What holds the plastic water chamber of a pouring head to its two supply stems is this part, which sits inside the chamber under its roof, in running water at 40 °C. From its centre, the stems end at x = ±21, each 10.5 mm across with a 0.4 mm chamfer, and hollow M8 screws with 12 mm heads clamp it to them with 1,900 N each; the chamber's roof lies on it, with pilot holes for 2.9 mm tapping screws at x = ±9, y = ±4.2. The room inside the chamber is 78 × 16.8 mm at the roof, and 2,000 are needed a year.

The stem's end leaves only a narrow ring on the plate, from 8.4 to 9.7 mm in diameter. On its 18.5 mm² the clamp presses with about 103 MPa. Plastic would flow there and the screws would slacken, so the plate is stainless 304 and the joint is steel on steel. The chamber then hangs from the plate by its own four screws.

It is a flat blank, 57 × 16.2 mm with R4 corners and 2.66 mm thick. That leaves 0.3 mm to the chamber's wall on each long side and 3.9 mm of steel beside each 8.4 mm hole. Those holes give the M8 screws 0.2 mm all round, because the stems are welded and do not stand exactly. Four 3.3 mm holes take the tapping screws.

The outline and all holes are laser-cut in one go. Tumbling then takes the burr off the faces that clamp.

The model, in OpenSCAD:

```openscad
// Stem plate. The hollow screws clamp it to the ends of both stems, and the chamber is screwed onto it.

$fn = 96;

stem_x = 21;
stem_play = 0.4;  // of the M8 screws in their holes, across: the stems are welded on
stem_thread = 8;
stem_plate_size = [57, 16.2];
stem_plate_r = 4;
stem_plate_t = 2.66;  // the chamber's roof lies on it
stem_plate_screws = [for (x = [-9, 9], y = [-4.2, 4.2]) [x, y]];
small_clearance_d = 3.3;

module rounded_rectangle(size, r) {
    offset(r) square([size.x - 2 * r, size.y - 2 * r], center = true);
}

linear_extrude(stem_plate_t)
    difference() {
        rounded_rectangle(stem_plate_size, stem_plate_r);
        for (x = [-stem_x, stem_x])
            translate([x, 0]) circle(d = stem_thread + stem_play);
        for (p = stem_plate_screws)
            translate(p) circle(d = small_clearance_d);
    }
```
